- Sets and holds the angle of a steered wheel fork on a pool robot; the owner turns it by hand.
- Datum: fork stem's axis, top face of the well it turns in, mm.
- Stem: 10 dia, slightly tapered, top at +5, with a flat 3.8 off the axis. An ST2.9 screw enters its end.
- The fork hangs from this part, with 0.3 end play. Upward it is stopped by its collar, 13.7 dia, under the deck at -9.
- A fixed toothed arc at radius 19: top at +0.4, notches 0.9 deep every 5° to 20° each way, flanks 35° from upright, a stop at each end, its face 3 beyond the middle of the last notch.
- Hold against a 10 N knock on the wheel at 13 off the axis, 0.13 N m. Turn at no more than 0.6 N m.
- Room: up to +10 including the screw head, but only to +8.2 under another screw's head, 5.5 dia, that lies 10 from the axis on the side away from the arc; a filter's edge lies 24 from the axis on the arc's side.
- Wet, some grit. 60,000 a year.

The click needs a spring, and acetal lets the part be its own. One moulding combines hub, arm and tooth.

The arm is 1.6 mm thick and about 8 mm wide, free over 11.7 mm. Its tooth sits 0.75 mm deep in a notch. Lifting it out takes about 10 N and strains the arm by 1.3 per cent, which acetal tolerates. On 35° flanks with a friction of 0.15, that becomes 20 N sideways, or 20 x 19 = 0.4 N m. With the fork upright this is three times the knock, and still easy by hand.

The hub's bore has a flat to match the stem, so the screw only holds it on and carries no torque. A ring under the hub stops 0.3 mm above the well. It hangs the fork and limits how far it can lean, which keeps the tooth engaged. The ring bears 7.3 mm from the axis and the fork's collar 6.9 mm, so a lean lifts the tooth by at most 0.3 x (19 - 6.9) / (7.3 + 6.9) = 0.26 mm. The other 0.49 mm must still come from the arm, and a leaning fork holds 0.4 x 0.49 / 0.75 = 0.26 N m, twice the knock. An upright rib opposite the arm gives the fingers a grip.

The part in CadQuery (millimetres):

```python
"""Steering selector, about the axis of the fork's stem; the well's top face, the datum, is at z = 67."""

import math
import cadquery as cq

ST29 = 2.9
CLEAR = {ST29: 3.3}
STEM_D = 10
WELL_Z = 67
SELECTOR_R = 19
NOTCH = 0.9
NOTCH_FLANK, FORK_PLAY = 35, 0.3  # the flanks of notch and tooth, from upright; a fork's end play in its well


def tan(degrees):
    return math.tan(math.radians(degrees))


TRACK_Z = WELL_Z + 0.4
STEM_TOP_Z, STEM_FLAT = WELL_Z + 5, STEM_D / 2 - 1.2

low, hub, tip = WELL_Z + 0.5, STEM_D / 2 + 2.3, TRACK_Z - NOTCH + 0.15
flank = 0.1 + (low + 0.1 - tip) * tan(NOTCH_FLANK)
top, ring_z = STEM_TOP_Z + 1.8, WELL_Z + FORK_PLAY
bore_r = (STEM_D + 0.1) / 2

# a thrust ring over the well keeps the fork upright
body = (
    cq.Workplane("XZ")
    .polyline([
        (0, low),
        (bore_r, low),
        (bore_r + (low - ring_z) * tan(30), ring_z),
        (hub - (low - ring_z) * tan(1), ring_z),
        (hub, low),
        (hub - (top - low) * tan(1), top),
        (0, top),
    ])
    .close()
    .revolve(360, (0, 0, 0), (0, 1, 0))
)

neck_x = 3.5 - SELECTOR_R
arm = (
    cq.Workplane("XY", origin=(0, 0, low))
    .polyline([
        (-3.5, 6),
        (neck_x, 3),
        (-SELECTOR_R - 1.6, 3),
        (-SELECTOR_R - 1.6, -3),
        (neck_x, -3),
        (-3.5, -6),
    ])
    .close()
    .extrude(1.6)
)
arm = arm.edges("|Z").filter(lambda e: abs(e.Center().x - neck_x) < 0.1).fillet(5)
arm = arm.faces("<X").edges("|Z").fillet(0.5)

tooth = (
    cq.Workplane("YZ", origin=(-SELECTOR_R, 0, 0))
    .polyline([(-0.1, tip), (0.1, tip), (flank, low + 0.1), (-flank, low + 0.1)])
    .close()
    .extrude(1.3, both=True)
)

rib = (
    cq.Workplane("XY", origin=((hub - 1 + 15) / 2, 0, low))
    .rect(15 - (hub - 1), 2.6)
    .extrude(STEM_TOP_Z + 1.7 - low, taper=1)
)

# the stem's bore, with its flat
flat = (
    cq.Workplane("XZ")
    .polyline([
        (STEM_FLAT + 0.1, STEM_TOP_Z + 1),
        (9, STEM_TOP_Z + 1),
        (9, low - 1),
        (STEM_FLAT + 0.1 + (STEM_TOP_Z + 2 - low) * tan(0.55), low - 1),
    ])
    .close()
    .extrude(6, both=True)
)
bore = (
    cq.Workplane("XZ")
    .polyline([
        (0, low),
        (bore_r, low),
        (bore_r - (STEM_TOP_Z - low) * tan(0.5), STEM_TOP_Z),
        (0, STEM_TOP_Z),
    ])
    .close()
    .revolve(360, (0, 0, 0), (0, 1, 0))
    .cut(flat)
)

screw = cq.Workplane("XY", origin=(0, 0, low)).circle(CLEAR[ST29] / 2).extrude(STEM_TOP_Z + 3 - low)

result = body.union(arm).union(tooth).union(rib).cut(bore).cut(screw)
```
